- Flat side border of a cabinet's upper cover. It frames a removable side panel and closes the end of the cover's folded top strip.
- Datum: cabinet front plane and floor; y runs rearward, z up.
- Folded strip: 1.5 mm steel. Its outside runs from y 0, z 779 up to z 1,290, at 35° to y 357, z 1,540, level to y 1,260, and down to z 779. Its bends have an outside radius of 3. Its edge butts on this part's inner face.
- Side panel: stands 59 inside that line on every side, with its lower part open to other panels. Leave a seam of 2 mm.
- Frame posts: flat behind the border, with M4 threads at y 26.5 and 1,233.5, z 900 and 1,240.
- Hands touch its edges when the panel is off. Load: handling only.
- Two a machine, one on each side, 600 a year.

The border has to follow the strip outside and keep an even 2 mm seam inside. I cut it as one flat piece from 1.5 mm DC01, the strip's own thickness, so that both heat alike in welding.

It is an arch 57 mm wide all along, open at the foot. Made from separate straight strips it would need a joint at each corner, and each would have to be aligned and ground before coating. The laser gives the whole outline in one cut, at the price of a blank of 1,260 x 761 mm.

The outer corners have a 3 mm radius, the same as the strip's bends, so the weld follows one line. Four 4.5 mm holes take the M4 screws into the posts.

The long cut edges are within reach of hands, and the piece is too large to tumble, so they are brushed. Powder follows after welding. The piece is flat and has no front or back face, so it fits either side of the cabinet.

The model, in OpenSCAD:

```openscad
// Outer band.

$fn = 96;

DEPTH = 1260;
WAIST = 777;
SHOULDER = 1290;
ROOF = 1540;
SLOPE = 35;  // of the folded strip, in degrees
SLOPE_Y = (ROOF - SHOULDER) / tan(SLOPE);
SHEET = 1.5;
SEAM = 2;
TUBE = 50;
POST_Y = [SHEET + TUBE / 2, DEPTH - SHEET - TUBE / 2];
BAND = 57;

CLEARANCE = 4.5;  // for the M4 cover screws
SCREW_Z = [900, 1240];

foot = WAIST + SEAM;
r = 2 * SHEET;
eps = 0.1;

// Where the slope, set in by inset, meets a front face and the roof.
function shoulder_line(inset) =
    let (top = [SLOPE_Y + inset * tan(SLOPE / 2), ROOF - inset])
    [[inset, top[1] - tan(SLOPE) * (top[0] - inset)], top];

// The area under the roof and the slope, set in by inset, down to bottom.
module outline(inset, bottom) {
    polygon(concat(
        [[inset, bottom]],
        shoulder_line(inset),
        [[DEPTH - inset, ROOF - inset], [DEPTH - inset, bottom]]
    ));
}

module band_profile() {
    difference() {
        // Rounded at the shoulder and the roof, square at the feet
        offset(r = r) offset(delta = -r) outline(0, foot - 2 * r);
        translate([-eps, foot - 3 * r]) square([DEPTH + 2 * eps, 3 * r]);
        outline(BAND, foot - eps);
    }
}

module outer_band() {
    difference() {
        rotate([90, 0, 90])
            linear_extrude(SHEET, center = true) band_profile();

        // Clearance holes for the M4 screws into the posts
        for (y = POST_Y, z = SCREW_Z)
            translate([0, y, z]) rotate([0, 90, 0])
                cylinder(d = CLEARANCE, h = SHEET + 2 * eps, center = true);
    }
}

outer_band();
```
